Each side of a robot's electrical cabinet should look like a framed, sunken field, but the cabinet is a vacuum-formed ABS shell whose sides cannot have a step. A separate border has to give that look, 200 a year, the same piece left and right. Measured back from the cabinet's front rim, the flat part of the side is 130 mm deep. Its lower limit rises from 346 mm above the floor at the rim to 353 mm at the back, and its upper limit falls from 1,076 to 1,004 mm. The border bears no load, should stand out no more than 3 mm, and must survive wiping with a damp cloth.

The side is flat, so the border can be too: a frame cut by laser from 2 mm ABS sheet and glued on. The same plastic as the shell bonds well and expands with it. No tool is needed.

The frame runs from 3 to 128 mm behind the rim. Its lower edge goes from 354 to 361 mm and its upper edge from 1,069 down to 1,000 mm, parallel to the cabinet's own slopes or nearly so. That keeps it at least 5 mm inside the flat area above and below, so it never has to bridge a rounded edge.

The band is 18 mm wide all round, enough for a continuous line of glue. The outer corners are rounded by 4 mm at the front and by 12 and 20 mm at the back; the inner ones are left sharp. Being flat, the same frame turned over fits the other side.

CAD program (OpenSCAD, mm):

```openscad
// Cabinet trim. The raised border of the sunken panel on each side; a piece of its own, as a formed side can have no step across its draw

$fn = 96;

TRIM_T = 2;
TRIM_W = 18;
CABINET_TRIM = [[3, 354, 4], [128, 361, 12], [128, 1000, 20], [3, 1069, 4]];  // X back from the cabinet's front rim, Y up from the floor, and the corner's radius

function xy(p) = [p[0], p[1]];
function unit(v) = v / norm(v);

// The arc of radius r that rounds corner p, between its neighbours a and b, counterclockwise.
function arc(a, p, b, r) =
    let (
        u = unit(a - p),
        v = unit(b - p),
        half = acos(u * v) / 2,
        centre = p + unit(u + v) * r / sin(half),
        start = atan2(u[0], -u[1]),
        sweep = 180 - 2 * half,
        steps = $fn / 4
    )
    [for (i = [0 : steps])
        let (t = start + sweep * i / steps)
        centre + r * [cos(t), sin(t)]];

// A face through points [u, v, radius], counterclockwise, with round corners.
module outline(points) {
    n = len(points);
    polygon([
        for (i = [0 : n - 1])
            each arc(xy(points[(i + n - 1) % n]), xy(points[i]), xy(points[(i + 1) % n]), points[i][2])
    ]);
}

linear_extrude(TRIM_T)
    difference() {
        outline(CABINET_TRIM);
        offset(delta = -TRIM_W)
            polygon([for (corner = CABINET_TRIM) xy(corner)]);
    }
```
